- Wraps the rear end of a robot's cabinet: 585 mm wide, outer corner radius 32, from 260 to 558 mm above the ground. Its face is 400 mm from the robot's middle.
- On each side it meets a service panel 262 mm from the middle. A bar behind the seam has M4 threads 269 mm from the middle, at heights 295 and 523.
- Fitted in the face (across, height): two push buttons with 22 mm barrels at (±195, 495); a depth camera, front 90 × 25, at (0, 340), with M4 threads at ±54; a fan 80 mm square and 25 mm deep at (0, 460), holes on 71.5 mm. The fan lies flat against the back of the sheet, its blades level with its frame, on M4 × 30 screws with nuts 3.2 mm high.
- Round each corner runs a light, 22 mm high at height 314, reaching just under 92 mm along both faces.
- No fingers in the fan.
- Cold, damp; wiped down. 120 a year.

One sheet round both corners leaves only two seams, and they fall on the bars that hold them. I take 1.52 mm DC01, laser cut flat and painted white. The corners are rolled, because a radius of 32 mm is too large for an ordinary press-brake bend.

The sides stop 262.5 mm from the middle, half a millimetre short of the seam's centre, which leaves a fine joint to the panels. Two 4.5 mm holes on each side meet the bars' threads.

All openings are cut before rolling:

- two 22.3 mm holes for the buttons;
- a 91 × 26 mm window for the camera, 0.5 mm clear all round, with a screw hole at each side;
- nine slots, 60 × 4 mm and 6.5 mm from centre to centre, as the fan's grille, between its four screw holes;
- a 23 mm high window round each corner, 92 mm along both faces, for the light.

The slots are 4 mm wide because the blades turn close behind them: 1.5 mm from the sheet's outer face, if the fan lies flat against its back. ISO 13857 asks for 10 mm behind a 5 mm slot, so a fingertip could reach the blades through one; behind a 4 mm slot it asks for only 2 mm. Nine of these pass as much air as seven of 5 mm.

The missing half millimetre must come from the fan's fitting. I ask the designer who fits the fan for a 0.8 mm washer on each screw, between sheet and fan, which makes the distance 1.52 + 0.8 = 2.3 mm. Sheet, washer, fan and nut are then 30.5 mm thick, so the screws must be M4 × 35 instead of M4 × 30. Without the washers the grille doesn't meet the need to keep fingers out.

CAD program (FreeCAD, mm):

```python
"""Rear skin. With the brake releases, depth camera and the fan's grille."""

import math
import FreeCAD as App
import Part
from FreeCAD import Vector

SKIN = 1.52
CLEAR = {2: 2.4, 2.5: 2.9, 3: 3.4, 4: 4.5, 5: 5.5, 6: 6.6, 8: 9}  # clearance holes, ISO 273


def circle_of(pcd, n, start=0, step=None):
    return [(pcd / 2 * math.cos(a), pcd / 2 * math.sin(a)) for a in (math.radians(start + k * (step or 360 / n)) for k in range(n))]


def corners_of(w, h, x=0, y=0):
    return [(x + i * w / 2, y + k * h / 2) for i in (-1, 1) for k in (-1, 1)]


WIDTH, CORNER = 585, 32
LENGTH = 800
CABINET_Z = 260
DECK_Z = 558
HALF_W, HALF_L = WIDTH / 2, LENGTH / 2
STILE_Y = 262
STILE_SCREWS = (295, 523)
BUTTON_X = 195
BUTTON_Z = 495
BUTTON_HOLE = 22.3
RELEASES = {"Wheel release": (-BUTTON_X, BUTTON_Z), "Arm release": (BUTTON_X, BUTTON_Z)}  # push buttons; each lifts its brakes only while it is held
EYE_Z, FAN_Z, FAN_SCREWS = 340, 460, corners_of(71.5, 71.5)  # heights of depth camera and fan, and the fan's screw holes
LIGHT_L = 92
LIGHT_H = 23
LIGHT_Z = 314


def rounded_block(half_w, y0, y1, r):
    """Block of the cabinet's height from y0 to y1, with its two upright edges at y0 rounded."""
    block = Part.makeBox(2 * half_w, y1 - y0, DECK_Z - CABINET_Z, Vector(-half_w, y0, CABINET_Z))
    return block.makeFillet(r, [e for e in block.Edges if e.BoundBox.ZLength > 1 and abs(e.CenterOfMass.y - y0) < 0.01])


def discs(d, spots, plane):
    """Circles of one diameter."""
    flat = Part.makeCompound([Part.Face(Part.Wire(Part.makeCircle(d / 2, Vector(x, y, 0)))) for x, y in spots])
    flat.Placement = plane
    return flat


def windows(w, h, r, spots, plane):
    """Rectangles of one size with round corners."""
    faces = []
    for x, y in spots:
        arcs = [Part.makeCircle(r, Vector(x + i * (w / 2 - r), y + k * (h / 2 - r), 0), Vector(0, 0, 1), 90 * n, 90 * n + 90)
                for n, (i, k) in enumerate([(1, 1), (-1, 1), (-1, -1), (1, -1)])]
        edges = []
        for a, b in zip(arcs, arcs[1:] + arcs[:1]):
            edges += [a, Part.makeLine(a.valueAt(a.LastParameter), b.valueAt(b.FirstParameter))]
        faces.append(Part.Face(Part.Wire(edges)))
    flat = Part.makeCompound(faces)
    flat.Placement = plane
    return flat


def across(x):
    """The plane square to X at x; its own axes are Y and Z."""
    return App.Placement(Vector(x, 0, 0), App.Rotation(Vector(1, 1, 1), 120))


def upright(y):
    """The plane square to Y at y; its own axes are X and Z, and it faces -Y."""
    return App.Placement(Vector(0, y, 0), App.Rotation(Vector(1, 0, 0), 90))


def shifted(spots, x, y):
    return [(a + x, b + y) for a, b in spots]


def skin_blank():
    """The cabinet's skin round one end, with a window in each corner for its light."""
    skin = rounded_block(HALF_W, -HALF_L, -STILE_Y - 0.5, CORNER)
    skin = skin.cut(rounded_block(HALF_W - SKIN, -HALF_L + SKIN, -STILE_Y + 10, CORNER - SKIN))
    for x in (-HALF_W, HALF_W):
        skin = skin.cut(Part.makeBox(2 * LIGHT_L, 2 * LIGHT_L, LIGHT_H, Vector(x - LIGHT_L, -HALF_L - LIGHT_L, LIGHT_Z - LIGHT_H / 2)))
    return skin.cut(discs(CLEAR[4], [(-STILE_Y - 7, z) for z in STILE_SCREWS], across(-HALF_W)).extrude(Vector(WIDTH, 0, 0)))


face = upright(-HALF_L)
inward = Vector(0, SKIN, 0)
skin = skin_blank()
skin = skin.cut(discs(BUTTON_HOLE, RELEASES.values(), face).extrude(inward))
skin = skin.cut(windows(91, 26, 12, [(0, EYE_Z)], face).extrude(inward))
skin = skin.cut(discs(CLEAR[4], shifted(circle_of(108, 2), 0, EYE_Z) + shifted(FAN_SCREWS, 0, FAN_Z), face).extrude(inward))
skin = skin.cut(windows(60, 4, 1.9, [(0, FAN_Z + 6.5 * k) for k in range(-4, 5)], face).extrude(inward))  # no wider: the blades turn 2.3 behind the face, with a washer of 0.8 under the fan

result = skin
Part.show(result)
```
